Each robot vacuum has two driven wheels, so we need 200,000 of these hubs a year. A soft tread, 70 across and 16 wide, will be moulded directly onto the hub and must not creep round or off it.

Take the tread's mid-plane as zero, outward positive. The steel axle comes in from the outside. Its knurled end is 3.6 in diameter and reaches from -1.4 to -7.5; the hub is pressed on there. A fixed bearing snout, 12.4 across, surrounds the axle down to -1. Further out, from 7.2 to 8.8, a fixed dust plate of 56.4 diameter must fit inside the hub. On the inner side the hub may reach to -10.

The wheel carries 15 N and can stall at 0.8 N m.

The bearing snout and the dust plate need the hub's inside, so it is a cup: closed on the inner side, open outward. I injection mould it in ABS, which is stiff, cheap and takes an overmoulded tread.

The rim is 61 across, under 2 thick, and leaves 0.7 round the dust plate. A ridge in its middle, 2 wide and 1 high, keeps the tread from sliding off sideways. The mould also parts there, so both halves of the rim can have draft.

The face is about 2 thick, slightly domed, with eight 1.2 ribs inside. The boss is 9 across and stops at -1.4, which is 0.4 short of the snout. Its bore is 3.54, a light press on the knurl. At stall the knurl pushes with 0.8 / 0.0018 = 444 N over about 66 mm², some 7 MPa of shear, which ABS bears.

The model, in FreeCAD:

```python
"""Wheel hub."""

import math
import FreeCAD as App
import Part
from FreeCAD import Vector

RIB = 1.2
DRAFT = 1.0
THIN_COVE = 0.8
LEAD_IN = 0.3
TIGHT = 0.06
TYRE_W = 16
HUB_D = 61
HUB_SEAT = 3.6
AXLE_W = (-7.5, 18.6)
HUB_END = -1.4


def lean(height, draft=DRAFT):
    return height * math.tan(math.radians(draft))


def turned(profile):
    """A profile of (radius, z), revolved about the Z axis."""
    points = [Vector(r, 0, z) for r, z in profile]
    wire = Part.makePolygon(points + points[:1])
    return Part.Face(wire).revolve(Vector(0, 0, 0), Vector(0, 0, 1), 360)


def bore(d, z0, z1):
    """A cored hole from z0 to z1, with a lead-in at z0."""
    way = math.copysign(LEAD_IN, z1 - z0)
    return turned([(0, z0), (d / 2 + LEAD_IN, z0), (d / 2, z0 + way), (d / 2, z1), (0, z1)])


def hub_rim():
    """The rim of a wheel hub; the tyre is keyed on its ridge."""
    r, half = HUB_D / 2, TYRE_W / 2
    outside = [(r - 0.1, -half), (r, -1), (r + 1, -1), (r + 1, 1), (r, 1), (r - 0.1, half)]
    return turned(outside + [(r - 1.6, half), (r - 1.9, -half)])


face = -TYRE_W / 2
disc = turned([(0, face - 0.9), (8, face - 0.9), (9, face - 0.5), (HUB_D / 2 - 1.5, face), (HUB_D / 2 - 1.5, face + 1.8), (0, face + 1.3)])
height = HUB_END - (face + 1)
boss = Part.makeCone(9 / 2, 9 / 2 - lean(height), height, Vector(0, 0, face + 1))
hub = hub_rim().fuse(disc).fuse(boss).removeSplitter()

# the inside corners where the disc meets the boss and the rim
coves = [e for e in hub.Edges
         if isinstance(e.Curve, Part.Circle) and face + 1 < e.CenterOfMass.z < face + 2]
hub = hub.makeFillet(THIN_COVE, coves)

rib = Part.makeBox(HUB_D / 2 - 1.5 - 4, RIB, 3.5, Vector(4, -RIB / 2, face + 1))
ribs = [rib.rotated(Vector(0, 0, 0), Vector(0, 0, 1), i * 45) for i in range(8)]
hub = hub.multiFuse(ribs).removeSplitter()
hub = hub.cut(bore(HUB_SEAT - TIGHT, HUB_END, AXLE_W[0] - 0.2))

result = hub
Part.show(result)
```
